One half of a small gearbox's shell, the half that bolts to the car. Origin: output axis, in the plane where the halves meet. x runs to the motor, z to the wheel; this half is at z < 0. Sizes in mm.

- Output shaft: 5.4 journal, 7.2 collar running against z = -5; 7 N. It runs on out through this half to z = -18.4.
- Gear pin: 2 across, at x = 11.6, end at z = -8. A 14 crown gear turns on it, its back at z = -4.35.
- Gears up to 19 across on the output axis.
- Motor: 20.1 x 15.1, flats facing z, front at x = 26, nose 6.15 x 1.7.
- Elastic strap: 6 wide window, pulling toward +x at x = 32.3 with about 10 N.
- Other half: 1.9 locating holes at (-8.6, ±8.6); 2 mm thread-forming screws at (23.3, ±5.5), reaching z = -5.9.
- Mounting plate at z = -9.4, from x = 11.7 to 29.7; M3 screws at (20.7, ±8.75).
- Decks at y = ±12.
- Greased inside; 40,000 a year.

Everything opens toward the joint plane, so a plain two-plate mould can form it in ABS, with 1.2 mm walls round the gears and 1° of draft.

A boss gives the collar its running face, and the shaft's bore narrows through it to 5.55 mm for the last 2.1 mm. A second boss carries the gear pin and supports the crown gear. Greased ABS cracks under a lasting press fit, so the pin slides into a 2.04 mm hole, and the 1.8 mm pegs are loose in their 1.9 mm holes. The pilot holes for the case screws are 1.6 mm across and 7.7 mm deep, so the tips don't bottom.

The motor's collar is 0.2 mm larger than the can, and two thin ribs touch its flat to stop rattle. A 5 mm wide hook on the collar catches the strap. A window under it lets the mould's core shape the underside, which saves a slide.

The model, in CadQuery:

```python
"""Inner case. The half on the plate side, into which the gears are loaded.

It is drawn outside up, from the joint plane at z = 0. Turned 180 degrees about x it sits in the gearbox, so z = 5 here is z = -5 there.
"""

from math import cos, radians, sin, tan
import cadquery as cq

m3_hole = 3.2
tapper_pilot = 1.6
lead_in = 0.3
draft, bore_draft = 1, 0.6  # degrees, on moulded walls and in bores
skin = 0.05  # how near the height of the collar's flat an edge must lie to be picked
case_w, case_t, case_front = 22.4, 18.8, -11.2
case_rear, case_r, case_edge_r = 26, 4, 0.5
case_wall, room_r = 1.2, 0.6
case_room = case_t / 2 - case_wall
collar_d, collar_t, collar_end = 22.2, 17.4, 38.6
collar_edge_r, collar_blend_r = 2, 0.5
motor_play, nose_play = 0.2, 0.05  # round the 130-size can and its nose
crush_rib_w, crush_rib_pitch = 0.6, 9.6  # ribs in the collar grip the flats of the can
mount_x, mount_pitch, mount_boss_d = 20.7, 17.5, 5.4  # the TT gearmotor's mounting holes
case_screw_x = 23.3
case_screw_pitch = 11
case_screw_boss_d, pilot_depth = 4.6, 7.7
hook_nose, hook_post, hook_top_end = 30.4, 32.3, 33.6
hook_heel, hook_w, hook_under = 36, 5, 9.7
hook_top, hook_back_r, hook_hollow_r = 10.8, 1.2, 3.5
hook_window_w = 5.6  # under the hook, for the mould's core
peg_d, peg_h, peg_boss_d = 1.8, 2, 4.1
seat_play = 0.04
peg_places = [(-8.6, side * 8.6) for side in (-1, 1)]
coring_d, coring_x, coring_pitch = 1.5, 24.2, 18.4
eye_l, eye_w, eye_t = 5, 5, 2.5
eye_hole, eye_x = 2.8, -13.7
bush_d, bush_h = 7.6, 0.6
pin_d = 2
gear_pin_z, pin_boss_d = -8, 4.6
shaft_d = 5.4
shaft_play = 0.15
inner_bush_d = 8.4
inner_bush_z = -5
gear_centres = 11.6
crown_web = 1.5
crown_root = -2.85
crown_z = crown_root - crown_web
can_d = 20.1
can_t = 15.1
nose_d = 6.15
nose_l = 1.7


def flatted(d, across, x):
    """A bar along x, from x on: round, with two flats that face z."""
    plane = cq.Plane(origin=(x, 0, 0), xDir=(0, 0, 1), normal=(1, 0, 0))
    outline = cq.Sketch().circle(d / 2).rect(across, 2 * d, mode="i")
    return cq.Workplane(plane).placeSketch(outline).extrude(collar_end)


def turned(*corners):
    """A solid turned about the z axis, from corners (r, z)."""
    return cq.Workplane("XZ").polyline(corners).close().revolve(360, (0, 0), (0, 1))


def bores(places, d, z0, z1, chamfer_low=0.0, taper=0.0):
    """Holes of diameter d halfway up, as solids to be cut, with a lead-in at the lower mouth; a positive taper narrows them upward."""
    r0, r1 = (d / 2 + way * (z1 - z0) / 2 * tan(radians(taper)) for way in (1, -1))
    low = [(r0 + chamfer_low, z0), (r0, z0 + chamfer_low)] if chamfer_low else [(r0, z0)]
    pin = turned((0, z0), *low, (r1, z1), (0, z1)).val()
    return cq.Workplane().pushPoints(places).eachpoint(lambda loc: pin.moved(loc))


mount_places = [(mount_x, side * mount_pitch / 2) for side in (-1, 1)]
case_screw_places = [(case_screw_x, side * case_screw_pitch / 2) for side in (-1, 1)]
coring_places = [(coring_x, side * coring_pitch / 2) for side in (-1, 1)]


def case_outline(inset=0.0):
    """The gear room's outside at the parting face, or a line inside it."""
    return (
        cq.Sketch()
        .push([((case_front + case_rear) / 2, 0)])
        .rect(case_rear - case_front - 2 * inset, case_w - 2 * inset)
        .reset()
        .vertices("<X")
        .fillet(case_r - inset)
        .reset()
    )


def gear_room():
    """The room inside the walls, less the bosses of pegs and screws."""
    plan = case_outline(case_wall)
    for places, d in ((peg_places, peg_boss_d), (mount_places, mount_boss_d), (case_screw_places, case_screw_boss_d)):
        plan = plan.push(places).circle(d / 2, mode="s").reset()
    outline = plan.clean().faces(cq.selectors.AreaNthSelector(-1)).val()
    outline = outline.fillet2D(room_r, outline.Vertices())
    room = cq.Solid.extrudeLinear(outline, cq.Vector(0, 0, case_room), draft)
    return cq.Workplane(obj=room).faces(">Z").edges().fillet(room_r / 2)


def motor_socket():
    """The room for the motor's can, behind the bulkhead."""
    bulkhead = cq.Plane(
        origin=(case_rear, 0, can_t / 2),
        xDir=(0, 1, 0),
        normal=(cos(radians(draft)), 0, -sin(radians(draft))),
    )
    behind = cq.Workplane(bulkhead).rect(4 * case_w, 4 * case_w).extrude(2 * collar_end)
    return flatted(can_d + motor_play, can_t + motor_play, case_rear - 1).intersect(behind)


def case_half():
    """What both halves share, standing on the parting face: gear room, motor collar, strap hook and mounting holes."""
    collar = (
        flatted(collar_d, collar_t, case_rear - case_wall / 2)
        .edges("|X and >Z")
        .fillet(collar_edge_r)
        .intersect(cq.Workplane().rect(2 * collar_end, 2 * case_w).extrude(case_t, taper=draft))
    )
    half = (
        cq.Workplane()
        .placeSketch(case_outline())
        .extrude(case_t / 2, taper=draft)
        .faces(">Z")
        .edges()
        .fillet(case_edge_r)
        .union(collar)
    )
    on_flat = half.edges("|Y").filter(lambda e: abs(e.Center().z - collar_t / 2) < skin)
    half = on_flat.edges("<X").fillet(collar_blend_r)
    half = half.cut(gear_room()).cut(motor_socket())

    crush_ribs = (
        cq.Workplane(origin=((case_rear + collar_end - case_wall) / 2, 0, can_t / 2))
        .rarray(1, crush_rib_pitch, 1, 2)
        .rect(collar_end - case_rear, crush_rib_w)
        .extrude(motor_play)
    )
    nose = (
        cq.Workplane("YZ", origin=(case_rear - nose_l - lead_in, 0, 0))
        .circle((nose_d + nose_play) / 2)
        .extrude(2 * (nose_l + lead_in))
    )
    # the core reaches the hook's underside through this window
    window = cq.Workplane(origin=((hook_nose - lead_in + hook_post) / 2, 0, can_t / 2)).box(
        hook_post - hook_nose + lead_in, hook_window_w, case_wall, centered=(True, True, False)
    )
    hook = (
        cq.Workplane("XZ", origin=(0, hook_w / 2, 0))
        .moveTo(hook_top_end, hook_top)
        .lineTo(hook_nose, hook_top)
        .lineTo(hook_nose, hook_under)
        .lineTo(hook_post, hook_under)
        .lineTo(hook_post, collar_t / 2)
        .lineTo(hook_heel, collar_t / 2)
        .radiusArc((hook_top_end, hook_top), hook_hollow_r)
        .close()
        .extrude(hook_w)
    )
    hook = hook.edges("|Y").edges(">Z").edges(">X").fillet(hook_back_r)
    hook = hook.edges("|Y").edges(">Z").edges("<X").fillet(2 * lead_in)
    bush = cq.Workplane(origin=(0, 0, case_t / 2)).circle(bush_d / 2).extrude(bush_h)
    return (
        half.union(crush_ribs)
        .cut(nose)
        .cut(window)
        .union(hook)
        .union(bush)
        .cut(bores(mount_places, m3_hole, 0, case_t / 2, taper=bore_draft))
        .cut(bores(coring_places, coring_d, 0, case_room - lead_in, taper=bore_draft))
    )


case = case_half()
for x, d, top in ((0, inner_bush_d, -inner_bush_z), (gear_centres, pin_boss_d, -crown_z)):
    height = case_room - top
    case = case.union(
        cq.Workplane(
            obj=cq.Solid.makeCone(
                d / 2,
                d / 2 - height * tan(radians(draft)),
                height,
                cq.Vector(x, 0, case_room),
                cq.Vector(0, 0, -1),
            )
        )
    )

eye = (
    cq.Workplane(origin=(case_front - eye_l, 0, 0))
    .box(eye_l + case_wall / 2, eye_w, eye_t, centered=(False, True, False))
    .cut(cq.Workplane(origin=(eye_x, 0, 0)).circle(eye_hole / 2).extrude(eye_t))
)
pegs = cq.Workplane().pushPoints(peg_places).circle(peg_d / 2).extrude(-peg_h)
case = case.union(eye).union(pegs).faces("<Z").edges().chamfer(lead_in)

journal_r = (shaft_d + shaft_play) / 2
journal = turned(
    (0, -inner_bush_z),
    (journal_r + lead_in, -inner_bush_z),
    (journal_r, case_room - lead_in),
    (journal_r, case_t),
    (0, case_t),
)
case = (
    case.cut(journal)
    .cut(bores([(gear_centres, 0)], pin_d + seat_play, -crown_z, -gear_pin_z, lead_in))
    .cut(bores(case_screw_places, tapper_pilot, 0, pilot_depth, lead_in, taper=bore_draft))
)

result = case
```
